Between each two neighbouring arms of a mower's X-shaped aluminium wheel frame, a member must stiffen the edge of the 6 mm top plate and tie the arms together; 800 are needed a year. From the frame's centre, the plate's straight edge lies 351 mm out, the arms run out at 45° to it with side walls 60 mm either side of their axes and 46 mm deep below the plate, and each arm's end, 672 mm out, is pushed up by 1.3 kN and, at the foot of a leg that reaches 604 mm below the plate, sideways by 1.1 kN. A motor reaches up to 328 mm out beneath the plate, a hood wall stands at 358, and the whole is washed by rain.

The arms try to bend and twist against each other, so I want a closed section under the plate's edge. A 20 x 50 mm rectangular tube with 3 mm walls gives that with about 370 mm² of metal, where a solid bar would have 1,000. Its inner face then stands 331 mm from the centre, 3 mm clear of the motor at its farthest, and its outer face is flush with the plate.

The 50 mm side stands upright, covering the full depth of the arms' walls. Both ends are mitred at 45° to lie flat on those walls for welding, which makes the tube 532 mm long outside and 492 inside.

It is aluminium 6061-T6, to weld to the aluminium frame. Two saw cuts and a drilled hole shape it. The arms' walls close both ends, so in a tube without a vent hot air blows through the last of the weld, and rain that creeps in at any gap can't run out. The 5 mm hole through the bottom wall at mid-length lets out both.

CAD program (FreeCAD, mm):

```python
"""Frame beam. The origin is the middle of the tube, 341 out from the frame's centre and 25 below the plate's underside; -Y points outward, Z up."""

import math
import FreeCAD as App
import Part
from FreeCAD import Vector

ARM_HALF = 60
BEAM_OUT, BEAM_W, BEAM_H, BEAM_WALL, BEAM_R = 351, 20, 50, 3, 4
BEAM_Y = BEAM_OUT - BEAM_W / 2
BEAM_HALF = BEAM_Y - ARM_HALF * math.sqrt(2)
VENT_D = 5  # lets out hot air during welding, and rain afterwards


def rounded_bar(width, height, radius):
    """Bar along X, centred on the origin, with its long edges rounded."""
    half = BEAM_HALF + BEAM_W
    bar = Part.makeBox(2 * half, width, height, Vector(-half, -width / 2, -height / 2))
    return bar.makeFillet(radius, [e for e in bar.Edges if e.Length > 2 * half - 1])


beam = rounded_bar(BEAM_W, BEAM_H, BEAM_R).cut(
    rounded_bar(BEAM_W - 2 * BEAM_WALL, BEAM_H - 2 * BEAM_WALL, BEAM_R - BEAM_WALL)
)

# 45 degree mitres, longest on the outward side
long_half, short_half = BEAM_HALF + BEAM_W, BEAM_HALF - BEAM_W
outline = Part.makePolygon([
    Vector(-long_half, -BEAM_W, -BEAM_H),
    Vector(long_half, -BEAM_W, -BEAM_H),
    Vector(short_half, BEAM_W, -BEAM_H),
    Vector(-short_half, BEAM_W, -BEAM_H),
    Vector(-long_half, -BEAM_W, -BEAM_H),
])
beam = beam.common(Part.Face(outline).extrude(Vector(0, 0, 2 * BEAM_H)))

vent = Part.makeCylinder(VENT_D / 2, 3 * BEAM_WALL, Vector(0, 0, -BEAM_H / 2 - 1.5 * BEAM_WALL))
beam = beam.cut(vent)  # through the bottom wall only

result = beam
Part.show(result)
```
